Your part is the bottom layer of a keypad's contact stack. It carries six row lines, and it also takes four column lines from the layer above to the controller board. Dimensions in mm from the case centre.

The stack lies on a flat floor, with room from x −41.5 to 41.5 and y −65.5 to 55.4. Pins of 3.0 at (±19.5, 32.4) and (0, −45.75) locate it. Screw bosses of 4.6 pass through at (±19.5, 12.75) and (±19.5, −26.25).

The board starts at y 55.5. Under it are ten pads, 2 apart, centred on x 3, y 58, each 1.2 wide and 3.6 long. A soft cord presses from below. Board seats, 4.6 across, stand at (−11, 58) and (17, 58); stay between them.

The outer key pads are centred at x ±29.25, and the row lines need a margin beside them. Yearly need: 200,000.

Ten lines have to leave a flat stack without a connector, so the film itself runs on under the board as a tail. It is 0.075 mm PET, screen-printed with silver on top and then cut to shape.

The body is 80 x 119.5 mm, which leaves 10.75 mm beyond the outer key pads' centres for the returning rows. The tail is 22 mm wide, centred on x 3. It covers the 19.2 mm of contacts and passes each board seat with 0.7 mm to spare. It ends at y 60.5, 0.7 mm beyond the pads.

Holes are 3.2 mm on the pins, which hold the contacts in line with the board's, and 5.6 mm round the bosses, which only need to pass.

CAD program (FreeCAD, mm):

```python
"""Lower film."""

import FreeCAD as App
import Part
from FreeCAD import Vector

PITCH = 19.5
COLUMNS = [(i - 1.5) * PITCH for i in range(4)]
ROWS = [42.3] + [22.5 - i * PITCH for i in range(5)]
ENTER = (COLUMNS[3], ROWS[4] - PITCH / 2)
FILM_W, FILM_FRONT, FILM_REAR, FILM_R = 80, -64.5, 55, 3
FILM_T = 0.075
TAIL_X = 3
TAIL_W = 22
TAIL_END = 60.5
BOSS_HOLE = 5.6
FIELD_SCREWS = [(x, y - PITCH / 2) for y in (ROWS[1], ROWS[3]) for x in (-PITCH, PITCH)]
PIN_HOLE = 3.2
FILM_PINS = [(-PITCH, (ROWS[0] + ROWS[1]) / 2), (PITCH, (ROWS[0] + ROWS[1]) / 2), (0, ENTER[1])]


def layer_body(pin_hole):
    """The film's body without its tail, with holes for the pins and bosses."""
    body = Part.makeBox(FILM_W, FILM_REAR - FILM_FRONT, FILM_T, Vector(-FILM_W / 2, FILM_FRONT, 0))
    corners = [e for e in body.Edges if e.BoundBox.ZLength > FILM_T / 2]
    body = body.makeFillet(FILM_R, corners)
    holes = [Part.makeCylinder(pin_hole / 2, FILM_T + 2, Vector(x, y, -1)) for x, y in FILM_PINS]
    holes += [Part.makeCylinder(BOSS_HOLE / 2, FILM_T + 2, Vector(x, y, -1)) for x, y in FIELD_SCREWS]
    return body.cut(holes)


tail = Part.makeBox(TAIL_W, TAIL_END - FILM_REAR, FILM_T, Vector(TAIL_X - TAIL_W / 2, FILM_REAR, 0))

result = layer_body(PIN_HOLE).fuse(tail).removeSplitter()
Part.show(result)
```
